- Cross beam of a dispensing gantry, carrying a 23.4 kg carriage between pivots 1,150 mm apart.
- End caps are welded on at 533.5 mm either side of the middle.
- Front face: two steel guide rails, 15 mm wide, centred 55 mm above and below mid-height, M3 at 40 mm. Between them a magnet track, 24 M4 screws at 45 mm, 31 below mid-height. Together 14 kg.
- Top: a tape scale along the front, and a cable grip on two M3 screws.
- Fifteen cables and hoses pass through: in at the rear near the right end, out through the top near the middle, and out at the rear left.
- It moves front to back at 3 g. Rails must be straight to micrometres. Sixty a year.

Stiffness and straight rails decide this piece. I use S235 tube, 110 deep, 140 high, 5 mm wall: steel, so it grows with its rails. The carriage makes it sag 0.006 mm; at 3 g it bows about 0.05 mm.

The height comes from the rails. Their outer edges lie 62.5 mm from the middle, and the tube's 10 mm corners start at 60. Taking 1 mm off the face widens the flat to 64, so the rails are fully borne. On a 130 mm tube they would overhang.

Sawn to 1,067 mm, it gets its caps and is stress-relieved. Then face and top are milled and ground by 1 mm in one holding. Two 3 mm ridges stay standing, and each rail is pressed against one. The remaining 4 mm wall holds eight turns of M3.

Cables use the hollow through three 25 mm ports: one on top, two at the rear. An M4 thread takes the earth.

CAD program (build123d, mm):

```python
"""Bridge. Its face with the rails' datum ridges, its top for the scale, and both caps are ground in one holding."""

from collections import namedtuple
from build123d import *

TUBE_WALL, TUBE_R = 3, 4
FACE_STOCK = 1
BUSH_D = 25
Guide = namedtuple("Guide", "rail_w rail_h pitch height block_w block_l holes thread_l gap")
GUIDE_15 = Guide(15, 10, 40, 16, 32, 59, 25, 4, 4)
RIDGE_W = 3
Motor = namedtuple("Motor", "length deep thick coil_l peak")
X_MOTOR = Motor(1080, 63, 30, 200, 740)
TRACK_SCREW_PITCH, TRACK_SCREW_EDGE = 45, 7
LINE_D = 5
X_LINES = 13
GRIP_END = 9
X_BAND_Y = 570
X_GRIP_X = 70
BRIDGE_L = 1067
BRIDGE_D = 110
BRIDGE_H = 140
BRIDGE_WALL = 5
BRIDGE_R = 10
BRIDGE_FACE, BRIDGE_Z = 510, 1175
BRIDGE_TOP = BRIDGE_Z + BRIDGE_H / 2 - FACE_STOCK
BRIDGE_CABLE_X, BRIDGE_CABLE_UP, BRIDGE_PORT_X, BRIDGE_EARTH_X = 490, 20, -40, 400
X_RAIL_L = 1100
X_RAIL_SPAN = 110
X_TRACK_Z = 1200
WAY = {"+X": (1, 0, 0), "-X": (-1, 0, 0), "+Y": (0, 1, 0), "-Y": (0, -1, 0), "+Z": (0, 0, 1), "-Z": (0, 0, -1)}
PITCH = {2: 0.4, 2.5: 0.45, 3: 0.5, 4: 0.7, 5: 0.8, 6: 1, 8: 1.25, 10: 1.5, 16: 2, 20: 2.5, 22: 1.5}
UNDER_FACE = (Align.CENTER, Align.CENTER, Align.MAX)
Holes = namedtuple("Holes", "kind d way points depth through mouth recess pitch", defaults=(True, 0, None, 0))


def vector(way):
    return Vector(WAY[way] if isinstance(way, str) else way)


def at(point, way="+Z", along=None):
    """The place whose z axis points along way, and whose x axis along the other."""
    return Plane(point, x_dir=vector(along) if along else None, z_dir=vector(way)).location


def row(count, pitch, middle=0):
    return [middle + (k - (count - 1) / 2) * pitch for k in range(count)]


def both(size):
    return (-size / 2, size / 2)


def mid(span):
    return (span[0] + span[1]) / 2


def grid(xs, ys, zs):
    xs, ys, zs = (v if isinstance(v, (list, tuple)) else [v] for v in (xs, ys, zs))
    return [(x, y, z) for x in xs for y in ys for z in zs]


def drilled(d, way, points, depth, through=True, mouth=0):
    return Holes("drill", d, way, points, depth, through, mouth)


def tapped(thread, way, points, depth, through=False, mouth=0, pitch=None):
    return Holes("tap", thread, way, points, depth, through, mouth, pitch=pitch or PITCH[thread])


def pilot(holes):
    """Diameter and depth of the hole that is drilled before a tap or reamer."""
    if holes.kind == "tap":
        return round(holes.d - holes.pitch + 0.001, 2 if holes.d < 3 else 1), holes.depth + 3 * holes.pitch
    return round(holes.d - 0.16, 1) if holes.d < 13 else holes.d - 0.5, holes.depth + 1


def drill(builder, *groups):
    """Cuts groups of holes. The part keeps its blank and its hole table for the shop."""
    blank = builder.part
    for holes in groups:
        with Locations(*[at(point, holes.way) for point in holes.points]):
            if holes.kind == "ball":
                with Locations((0, 0, holes.d / 2 - holes.depth)):
                    Sphere(holes.d / 2, mode=Mode.SUBTRACT)
            else:
                Cylinder(holes.d / 2, holes.depth, align=UNDER_FACE, mode=Mode.SUBTRACT)
            if holes.kind in ("tap", "ream") and not holes.through:
                Cylinder(pilot(holes)[0] / 2, pilot(holes)[1], align=UNDER_FACE, mode=Mode.SUBTRACT)
            if holes.recess:
                Cylinder(holes.recess[0] / 2, holes.recess[1], align=UNDER_FACE, mode=Mode.SUBTRACT)
            if holes.mouth:
                Cone(holes.d / 2, holes.mouth / 2, (holes.mouth - holes.d) / 2, align=UNDER_FACE, mode=Mode.SUBTRACT)
    builder.part.blank, builder.part.holes = blank, groups


def block(xs, ys, zs, mode=Mode.ADD):
    with Locations((mid(xs), mid(ys), mid(zs))):
        Box(abs(xs[1] - xs[0]), abs(ys[1] - ys[0]), abs(zs[1] - zs[0]), mode=mode)


def tube(plane, w, h, length, wall=TUBE_WALL, r=TUBE_R):
    """A length of hollow section, centred on the plane."""
    with BuildSketch(plane) as section:
        RectangleRounded(w, h, r)
        RectangleRounded(w - 2 * wall, h - 2 * wall, r - wall, mode=Mode.SUBTRACT)
    extrude(section.sketch, amount=length / 2, both=True)


def rail_xs(guide, length):
    return row(int(length / guide.pitch), guide.pitch)


def track_xs(motor):
    return row(int(motor.length / TRACK_SCREW_PITCH), TRACK_SCREW_PITCH)


def grip_span(lines):
    return lines * LINE_D + GRIP_END


BRIDGE_MID = BRIDGE_D / 2 - FACE_STOCK
BRIDGE_GROUND_WALL, BRIDGE_ROOF = BRIDGE_WALL - FACE_STOCK, BRIDGE_TOP - BRIDGE_Z
BRIDGE_PORTS = (drilled(BUSH_D, "+Z", [(BRIDGE_PORT_X, X_BAND_Y - BRIDGE_FACE, BRIDGE_ROOF)], BRIDGE_GROUND_WALL),
                drilled(BUSH_D, "+Y", grid(both(2 * BRIDGE_CABLE_X), BRIDGE_D - FACE_STOCK, BRIDGE_CABLE_UP), BRIDGE_WALL))
BRIDGE_EARTH = tapped(4, "+Y", [(BRIDGE_EARTH_X, BRIDGE_D - FACE_STOCK, BRIDGE_CABLE_UP)], BRIDGE_WALL, True)
BRIDGE_RIDGE = (X_RAIL_SPAN - GUIDE_15.rail_w) / 2
BRIDGE_SEATS = ((-BRIDGE_H / 2, -BRIDGE_RIDGE), both(2 * (BRIDGE_RIDGE - RIDGE_W)), (BRIDGE_RIDGE, BRIDGE_H / 2))  # for rail, magnet track and rail

with BuildPart() as bridge:
    tube(Plane.YZ.shift_origin((0, BRIDGE_MID, 0)), BRIDGE_D, BRIDGE_H, BRIDGE_L, BRIDGE_WALL, BRIDGE_R)
    for seat in BRIDGE_SEATS:
        block(both(BRIDGE_L), (-FACE_STOCK, 0), seat, Mode.SUBTRACT)
    block(both(BRIDGE_L), (0, BRIDGE_D), (BRIDGE_ROOF, BRIDGE_H / 2), Mode.SUBTRACT)
    wall = BRIDGE_GROUND_WALL
    drill(bridge, tapped(3, "-Y", grid(rail_xs(GUIDE_15, X_RAIL_L), 0, both(X_RAIL_SPAN)), wall, True),
          tapped(4, "-Y", grid(track_xs(X_MOTOR), 0, X_TRACK_Z - X_MOTOR.deep + TRACK_SCREW_EDGE - BRIDGE_Z), wall, True),
          tapped(3, "+Z", grid(X_GRIP_X, row(2, grip_span(X_LINES), X_BAND_Y - BRIDGE_FACE), BRIDGE_ROOF), wall, True), *BRIDGE_PORTS, BRIDGE_EARTH)

result = bridge.part
```
